People must see a drone's corners at dusk, so a lamp sits in the end of each arm. It needs a cover that lets the light out. s runs outward along the arm, h up from its axis. The arm rises outward by 7 degrees.

- The arm tube, 34 mm outside, ends at s 390; the motor's mount round it ends at s 388.
- Lamp board: 31 mm disc, 1.6 mm thick, outer face at s 406.6. It lies on two posts, 11.5 mm left and right of the axis, which take 2.2 x 16 mm screws through the board.
- Three motor leads, 2.6 mm each and side by side at 2.8 mm pitch, rise out of the arm at s 398. They stay in place when the cover comes off.
- The motor's underside is at h 24.
- Rain, sun, and the odd knock against a door frame.
- Needed: 200 a year.

White PA12 passes enough light at 1.3 mm to glow all over, so the cap is cover and lens in one. Sintering gives the thin cup and its inner bosses without a mould.

The cap is 37 mm across and 27 mm long, from the mount's end face to s 415. Inside it is 34.4 mm, so it slips 2 mm over the tube and is centred there. Its top, at h 18.5, stays under the motor. The outer edge has a 7 mm radius for knocks.

Two bosses reach in to the lamp board. The screws go through them into the posts, so they hold cap and board together. Their heads are sunk 2 mm.

A slot 11 mm wide in the top lets the three leads out, which together take 8.2 mm. It runs to the open rim, so the cap pulls straight off past them.

The slot is open for 10.5 mm beyond the tube's end, and the leads fill only 2.6 mm of that. Left so, it would let in rain, which can run down the tube toward the fuselage. At fitting, the slot is therefore filled round the leads with neutral-cure silicone, from a fine nozzle through the 5.5 mm between cap and motor. Before the cap goes on, a piece of closed-cell foam 12 mm wide, 8 mm long and 5 mm high is squeezed into the 6.7 mm between the tube's end and the leads, just under the slot, so that the silicone can't drop through. The silicone is cut along the slot's edge, clear of the leads, before the cap comes off.

Water that still gets in runs inward down the slope and gathers against the tube. A 4 mm drain hole through the underside at s 392 begins right at the tube's end and lets it out.

The part in OpenSCAD (millimetres):

```openscad
// Tip cap.

$fn = 96;

MOTOR_S = 372;
MOUNT_L = 32;
CAP_S = MOTOR_S + MOUNT_L / 2;
CAP_L = 27;
CAP_D = 37;
CAP_WALL = 1.3;
CAP_R = 7;
CAP_SCREW_V = 11.5;
LAMP_S = 405;
LEAD_S = 398;  // where the motor's leads leave the cap
DRAIN_S = 392;  // begins at the tube's end, where water gathers
DRAIN_D = 4;
BOARD_T = 1.6;
CLEAR_2_2 = 2.5;  // clearance hole for a 2.2 mm screw
BOTH = [1, -1];

end = CAP_S + CAP_L;
r = CAP_D / 2;
eps = 0.01;

// Points on an arc about c, from angle a to angle b.
function arc(c, radius, a, b, n = 24) =
    [for (i = [0:n]) let (t = a + (b - a) * i / n) c + radius * [cos(t), sin(t)]];

// The cap's wall, turned about the x axis.
module shell() {
    corner = [r - CAP_R, end - CAP_R];
    rotate([0, 90, 0])
        rotate_extrude()
            polygon(concat(
                [[r, CAP_S]],
                arc(corner, CAP_R, 0, 90),
                [[0, end], [0, end - CAP_WALL]],
                arc(corner, CAP_R - CAP_WALL, 90, 0),
                [[r - CAP_WALL, CAP_S]]
            ));
}

module screw_post() {
    translate([LAMP_S + BOARD_T, 0, 0])
        rotate([0, 90, 0])
            cylinder(r = 3.4, h = end - LAMP_S - BOARD_T - 1.2);
}

module screw_hole() {
    translate([end, 0, 0])
        rotate([0, 90, 0]) {
            translate([0, 0, -CAP_L / 2])
                cylinder(d = CLEAR_2_2, h = CAP_L / 2 + eps);
            translate([0, 0, -2])
                cylinder(r = 2.3, h = 2 + eps);
        }
}

// open to the rim, so that the cap comes off past the motor's leads; filled with silicone at fitting
module lead_slot() {
    translate([CAP_S, 0, r / 2])
        linear_extrude(r)
            offset(r = 2)
                square([2 * (LEAD_S - CAP_S) + 5 - 2 * 2, 11 - 2 * 2], center = true);
}

// drain through the underside
module drain() {
    translate([DRAIN_S, 0, -r - 1])
        cylinder(d = DRAIN_D, h = r + 1);
}

difference() {
    union() {
        shell();
        for (s = BOTH)
            translate([0, s * CAP_SCREW_V, 0])
                screw_post();
    }
    for (s = BOTH)
        translate([0, s * CAP_SCREW_V, 0])
            screw_hole();
    lead_slot();
    drain();
}
```
